A plug's 8 mm earth pin must meet this contact before any other. Measured back from the connector's face, the contact starts at 9 mm, the pin's tip reaches 45 mm, and the wire enters from behind at 84.5 mm. It lies in a plastic tube whose bore widens from 11.6 mm at the front to 12.3 mm at its rear end, 48 mm back, where the contact must stop when a plug is pulled. Behind that, a pocket 13.4 mm across, with a flat 4.2 mm from the axis, holds its last 2.2 mm. A 12 to 8 AWG conductor is clamped there from the side facing outward. A separate spring band, 4 mm wide, will press the contact onto the pin. The connector is rated 30 A and works in damp air; 20,000 are needed a year.

Free-cutting brass C360 suits a part that is turned, drilled, tapped and slotted. Nickel plating protects it from damp.

The sleeve is 75.5 mm long. Two crossed slots, 0.8 mm wide and 25 mm deep, make four fingers. Only a land about 4 mm long near the mouth grips: it is 7.8 mm across, so an 8 mm pin spreads each finger by 0.1 mm. Behind it the bore opens to 8.2 mm. A shallow groove, 4.2 mm wide, keeps the spring band in place.

A neck 11.6 mm across stands the sleeve upright in its tube, and the 13 mm body behind forms the shoulder that stops against the tube's end. A flat 4 mm from the axis prevents turning.

The wire bore is 5 mm across, 16 mm deep and countersunk. It lies 1.5 mm off the axis, away from the two M4 screws, which gives them 5.5 mm of thread where a central bore would leave 4 mm.

The part in FreeCAD (millimetres):

```python
"""Earth sleeve."""

import FreeCAD as App
import Part
from FreeCAD import Vector
from math import radians, tan

PLAY = 0.2
EARTH_PIN = 8
PIN_REACH = 45
FACE_Z = 64
EARTH = (EARTH_PIN, 8.5)
SHOULDER_Z = 16
TERMINAL_Z, FLAT_X, FLAT_L, END_CHAMFER = -20.5, 4, 3, 0.3
WIRE_BORE, WIRE_BORE_L, WIRE_OFFSET, WIRE_MOUTH = 5, 16, 1.5, 6.8
SCREW_STATIONS = (6.2, 12.2)
TERMINAL_SCREW_D = 4
FINGER_T, FINGER_L, SLOT_W, LAND_L, GRIP = 1.2, 25, 0.8, 5, 0.2
SHOULDER_STEP, SLEEVE_FLOAT, SLEEVE_NECK_L = 1.3, 0.6, 3
BAND_W = 4
BAND_GROOVE = 0.2
BAND_SETBACK = 2
GROOVE_W = BAND_W + PLAY


def turned(*profile):
    """A profile of (r, z) revolved about Z."""
    points = [Vector(r, 0, z) for r, z in profile]
    face = Part.Face(Part.makePolygon(points + points[:1]))
    return face.revolve(Vector(0, 0, 0), Vector(0, 0, 1), 360)


def sleeve_length(entry):
    return FACE_Z - entry - 0.5 - TERMINAL_Z


def neck_r(pin):
    return pin / 2 + FINGER_T + SLEEVE_FLOAT


def terminal_r(pin):
    return pin / 2 + FINGER_T + SHOULDER_STEP


def sleeve_outside(pin, entry):
    """(r, z) from the mouth to the shoulder. The neck stands the sleeve upright in its tube."""
    top, r, shoulder = sleeve_length(entry), pin / 2 + FINGER_T, SHOULDER_Z - TERMINAL_Z - PLAY
    neck = shoulder + SLEEVE_NECK_L
    return [(r - 0.4, top), (r, top - 0.8), (r, neck + 1), (neck_r(pin), neck), (neck_r(pin), shoulder), (terminal_r(pin), shoulder)]


def sleeve_bore(pin, entry):
    """(r, z) from the mouth inward: a land under the pin's size, then clear of the pin."""
    top, land, clear = sleeve_length(entry), (pin - GRIP) / 2, (pin + GRIP) / 2
    end = FACE_Z - PIN_REACH - TERMINAL_Z - 0.5
    return [(land + 0.5, top), (land, top - 0.9), (land, top - LAND_L), (clear, top - LAND_L - 2), (clear, end), (land, end), (land, end - 0.5)]


def make_sleeve(pin, entry):
    # for an IEC 60309-2 pin, greased in its bore; origin on the terminal's end
    top, bore = sleeve_length(entry), sleeve_bore(pin, entry)
    r, groove, point = terminal_r(pin), top - BAND_SETBACK, tan(radians(31))
    sleeve = turned(*sleeve_outside(pin, entry), (r, END_CHAMFER), (r - END_CHAMFER, 0), (0, 0), (0, bore[-1][1] - bore[-1][0] * point), *bore[::-1])
    sleeve = sleeve.cut(turned((band_radius(pin), groove), (r, groove), (r, groove - GROOVE_W), (band_radius(pin), groove - GROOVE_W)))
    slot = Part.makeBox(2 * r, SLOT_W, 2 * FINGER_L, Vector(-r, -SLOT_W / 2, top - FINGER_L))
    sleeve = sleeve.cut(slot)
    sleeve = sleeve.cut(slot.rotated(Vector(0, 0, 0), Vector(0, 0, 1), 90))
    # terminal: a flat against turning, the wire's countersunk bore and two M4 threads
    sleeve = sleeve.cut(Part.makeBox(2 * r - FLAT_X, 2 * r, FLAT_L, Vector(FLAT_X, -r, 0)))
    wire = turned((0, 0), (WIRE_BORE / 2, 0), (WIRE_BORE / 2, WIRE_BORE_L), (0, WIRE_BORE_L + WIRE_BORE / 2 * point))
    sleeve = sleeve.cut(wire.translated(Vector(-WIRE_OFFSET, 0, 0)))
    sleeve = sleeve.cut(Part.makeCone(WIRE_MOUTH / 2, 0, WIRE_MOUTH / 2, Vector(-WIRE_OFFSET, 0, 0)))
    for z in SCREW_STATIONS:
        sleeve = sleeve.cut(Part.makeCylinder(TERMINAL_SCREW_D / 2, 2 * r, Vector(-WIRE_OFFSET, 0, z), Vector(1, 0, 0)))
    return sleeve.removeSplitter()


def band_radius(pin):
    return pin / 2 + FINGER_T - BAND_GROOVE


result = make_sleeve(*EARTH)
Part.show(result)
```
